A cable conduit rises from the rear shelf of a robot's base, held by a tall sheet-steel bracket. I need the plate that joins bracket, conduit fitting and shelf.

Datum: the conduit's axis on the shelf, x forward. The shelf has M5 threads at (±24, ±27) and a Ø54 hole. A rubber gasket with the plate's outline, 1 mm thick when squeezed, lies between shelf and plate. The fitting's M40 thread passes through the plate; its Ø54.5 collar sits on top and a 46 mm nut grips from below, within the shelf's hole. The bracket is a 2 mm steel channel standing on the plate: web at x -40 to -38, sides 76 mm apart outside, flaring to about 90 at x 30.

Allow 100 N of pull from the conduit, 305 mm up. Splashed. 150 a year.

The pull makes 100 N x 305 mm = 30.5 N·m at the plate. Fore and aft, the screws are 48 mm apart, so two of them share about 640 N, 320 N each. That bends the plate between screw and web by some 38 MPa on a 30 mm strip at 5 mm thickness.

S235 welds readily to the channel, and a flat laser-cut blank needs nothing else before welding and powder coating. The outline runs from x -40 to 31 and is 90 mm wide, so the web and the flared sides stand fully on it. The centre hole is 40.6 mm for the M40 thread, and the screw holes are 5.5 mm. A 10 mm washer on each screw clears the fitting's collar by nearly 4 mm, so the plate can be unscrewed with the fitting in place.

CAD program (CadQuery, mm):

```python
"""Bracket foot. z = 0 is its underside, which lies on the gasket, 1 above the shelf."""

import cadquery as cq

CLEAR = {3: 3.4, 4: 4.5, 5: 5.5, 6: 6.6, 8: 9, 12: 13.5}  # clearance holes
FITTING_THREAD = 40
BRACKET_BACK = -40
BRACKET_TOE, BRACKET_FOOT_HALF, BRACKET_FOOT_T = 30, 45, 5
BRACKET_SCREWS = [(x, y) for x in (-24, 24) for y in (-27, 27)]


def span(ends):
    """Middle and length of a pair of ends."""
    return (ends[0] + ends[1]) / 2, ends[1] - ends[0]


hole = FITTING_THREAD + 0.6
thickness = BRACKET_FOOT_T

middle, length = span((BRACKET_BACK, BRACKET_TOE + 1))
sheet = (
    cq.Workplane("XY")
    .center(middle, 0)
    .rect(length, 2 * BRACKET_FOOT_HALF)
    .extrude(thickness)
    .edges("|Z")
    .fillet(2)
)
sheet = sheet.cut(cq.Workplane("XY").circle(hole / 2).extrude(thickness))
sheet = sheet.cut(
    cq.Workplane("XY")
    .pushPoints(BRACKET_SCREWS)
    .circle(CLEAR[5] / 2)
    .extrude(thickness)
)

result = sheet
```
